- Centres a woofer's voice coil in its magnetic gap and returns it to the middle, while leaving it free along the axis.
- Datum: front face of the basket's flange, z rearward.
- Outer fixing: the basket's flat shelf at z = 24, glued between radii 37 and 42 mm.
- Inner fixing: the coil's former, 25.7 mm across. The cone's neck is glued to the same former and ends at z = 19.5.
- Behind, the basket's floor lies at z = 33.
- Travel: 2.5 mm each way, millions of times.
- Radial room at the coil: only 0.25 mm.
- Closed cabinet, -20 C to warm.
- 20,000 a year.

It must be stiff across the axis and soft along it. A corrugated disc does both: the cloth resists in its own plane, while the waves unfold as the coil moves.

I use 0.5 mm cloth treated with resin, hot formed on one tool and trimmed. The waves are about 1.9 mm from crest to trough and 7 mm apart, between radii 34 and 16.5 mm. Their five slopes hold about 2.7 mm of spare length. A travel of 2.5 mm over the 23 mm span needs only 0.14 mm, so the cloth bends and does not stretch.

A flat ring out to 42 mm radius gives the outer glue line. At the centre a collar lies about 1.5 mm along the former and ends at z = 21.5, 2 mm short of the cone's neck, so the two joints stay apart. Bends have inner radii of 0.7 mm or more.

The part in CadQuery (millimetres):

```python
"""Spider."""

import math

import cadquery as cq

SHELF_Z = 24
NECK_R = 12.9
SPIDER_T = 0.5


def rounded_line(points, radius, offset=0):
    """Corner arcs (start, middle, end) of the line, moved to its left by offset."""
    pts = [cq.Vector(x, z, 0) for x, z in points]
    arcs = []
    for a, p, b in zip(pts, pts[1:], pts[2:]):
        u = (a - p).normalized()
        v = (b - p).normalized()
        bisector = (u + v).normalized()
        half = u.getAngle(v) / 2
        centre = p + bisector * (radius / math.sin(half))
        left_turn = v.cross(u).z > 0
        r = radius - offset if left_turn else radius + offset
        tangent = radius / math.tan(half)
        arc = (
            centre + (p + u * tangent - centre) * (r / radius),
            centre - bisector * r,
            centre + (p + v * tangent - centre) * (r / radius),
        )
        arcs.append([(q.x, q.y) for q in arc])
    return arcs


def spider_points():
    waves = [(34 - 3.5 * k, SHELF_Z + 1.2 * (-1) ** (k + 1)) for k in range(6)]
    return [(42, SHELF_Z), (35.8, SHELF_Z), *waves, (NECK_R, SHELF_Z - 0.2), (NECK_R, SHELF_Z - 2.5)]


points = spider_points()
thickness = SPIDER_T
rim, neck = points[0], points[-1]

# upper face from rim to neck, then back along the lower face
profile = cq.Workplane("XZ").moveTo(*rim)
for start, middle, end in rounded_line(points, 1.2):
    profile = profile.lineTo(*start).threePointArc(middle, end)
profile = profile.lineTo(*neck).lineTo(neck[0] + thickness, neck[1])
for start, middle, end in reversed(rounded_line(points, 1.2, thickness)):
    profile = profile.lineTo(*end).threePointArc(middle, start)
profile = profile.lineTo(rim[0], rim[1] - thickness).close()

result = profile.revolve(360, (0, 0, 0), (0, 1, 0))
```
